- Holds a pull solenoid behind a plate and lets its position be set along its stroke.
- Datum: the first of two dowels, on the plate's back face; x along the plunger, y sideways, depth away from the plate.
- Plate: 3 mm dowels at x 0 and 14. M3 slots at x 7, y 7.5 and 16.5 allow 1 mm each way along x; screws enter from the plate's far side.
- Solenoid: x 1 to 37, depth 22 to 49, mounting side at y 26.5. M3 threads in that side at x 29, depth 28.6 and x 9, depth 42.6.
- Gear to clear: 49.6 mm across, axis at x 32.5, y 4.5, depth 7.4 to 13.4.
- Cover wall at y 30.5. Its side wall steps in from depth 40 on, and is at x -1 by depth 49.
- Load: 100 N along x, at y 10.5, depth 35.6.
- 300 a year.

The solenoid hangs beyond a gear, so the bracket has to pass beside the gear and then widen. One L of 3.04 mm 5052-H32 does both. Its web is 18 mm wide down to a depth of 15.5 mm, 2.7 mm clear of the teeth, and 39 mm wide behind the gear. From there the edge beside the cover's side wall slants in by 3 mm, to x 1 at depth 49; with the bracket set 1 mm toward that wall, 1 mm is left.

The foot's end edge slides along the two dowels, so setting the stroke can't turn the plunger out of line. Clinch nuts in 4.2 mm holes take the screws from the far side of the plate.

The pull tips the foot about an edge 9 mm from the screws: 100 × 35.6/9 = 396 N, shared by two M3 screws.

Only 1 mm is left between web and cover, so the solenoid's screws are countersunk. The blank is laser-cut and bent once; the holes are drilled in a jig afterwards, which keeps the bend's error out of them.

The part in FreeCAD (millimetres):

```python
"""Solenoid bracket. Its web is narrow beside the gear and widens behind it.

The origin is on the plate's back face, at x -2 and y 29.5 from the first dowel with the bracket in mid-setting; z is minus the depth.
"""

import math

import FreeCAD as App
import Part
from FreeCAD import Vector

CLEAR = {2: 2.2, 2.5: 2.7, 3: 3.4, 4: 4.5}  # screw size: clearance hole
CSK_D = 6.72  # ISO 10642 M3
PLATE_T = 3.42
SOLENOID_AT = (1, 182, -39)  # middle of its front face, in the whole servo's axes, with z from the plate's far face; it pulls toward -x
SOLENOID_L = 36
SOLENOID_H = 27
SOLENOID_SCREWS = [(-8, 7), (-28, -7)]
MOUNT_T, MOUNT_R, MOUNT_FOOT_W, MOUNT_FOOT_L, MOUNT_NECK_H = 3.04, 4, 18, 28, 15.5
MOUNT_OFFSET = 3  # neck and foot lie this far beyond the solenoid's back, clear of the gear
MOUNT_H = -SOLENOID_AT[2] + SOLENOID_H / 2 - PLATE_T
MOUNT_NUTS = [(MOUNT_FOOT_W / 2, y) for y in (-13, -22)]
CLINCH_HOLE = 4.2


def bent_section(neck, foot, thickness, radius):
    """Bent sheet seen on edge. Its outer faces lie on y 0 and z 0; radius is that of the inside of the bend."""
    outer = radius + thickness
    mid_outer = -outer + outer * math.sqrt(0.5)
    mid_inner = -outer + radius * math.sqrt(0.5)
    a = Vector(0, 0, -neck)
    b = Vector(0, 0, -outer)
    c = Vector(0, -outer, 0)
    d = Vector(0, -foot, 0)
    e = Vector(0, -foot, -thickness)
    f = Vector(0, -outer, -thickness)
    g = Vector(0, -thickness, -outer)
    h = Vector(0, -thickness, -neck)
    edges = [
        Part.LineSegment(a, b),
        Part.Arc(b, Vector(0, mid_outer, mid_outer), c),
        Part.LineSegment(c, d),
        Part.LineSegment(d, e),
        Part.LineSegment(e, f),
        Part.Arc(f, Vector(0, mid_inner, mid_inner), g),
        Part.LineSegment(g, h),
        Part.LineSegment(h, a),
    ]
    return Part.Face(Part.Wire([edge.toShape() for edge in edges]))


MOUNT_HOLES = [(MOUNT_OFFSET + SOLENOID_L + x, SOLENOID_AT[2] + PLATE_T + z) for x, z in SOLENOID_SCREWS]
MOUNT_WEB = [(0, -MOUNT_NECK_H), (MOUNT_OFFSET, -MOUNT_H), (MOUNT_OFFSET + SOLENOID_L, -MOUNT_H), (MOUNT_OFFSET + SOLENOID_L, -MOUNT_NECK_H)]

bracket = bent_section(MOUNT_NECK_H, MOUNT_FOOT_L, MOUNT_T, MOUNT_R).extrude(Vector(MOUNT_FOOT_W, 0, 0))
web = Part.Face(Part.makePolygon([Vector(x, 0, z) for x, z in MOUNT_WEB + MOUNT_WEB[:1]]))
bracket = bracket.fuse(web.extrude(Vector(0, -MOUNT_T, 0))).removeSplitter()

for x, y in MOUNT_NUTS:
    bracket = bracket.cut(Part.makeCylinder(CLINCH_HOLE / 2, MOUNT_T, Vector(x, y, 0), Vector(0, 0, -1)))
for x, z in MOUNT_HOLES:
    at, way = Vector(x, 0, z), Vector(0, -1, 0)
    bracket = bracket.cut(Part.makeCylinder(CLEAR[3] / 2, MOUNT_T, at, way))
    bracket = bracket.cut(Part.makeCone(CSK_D / 2, CLEAR[3] / 2, (CSK_D - CLEAR[3]) / 2, at, way))

result = bracket
Part.show(result)
```
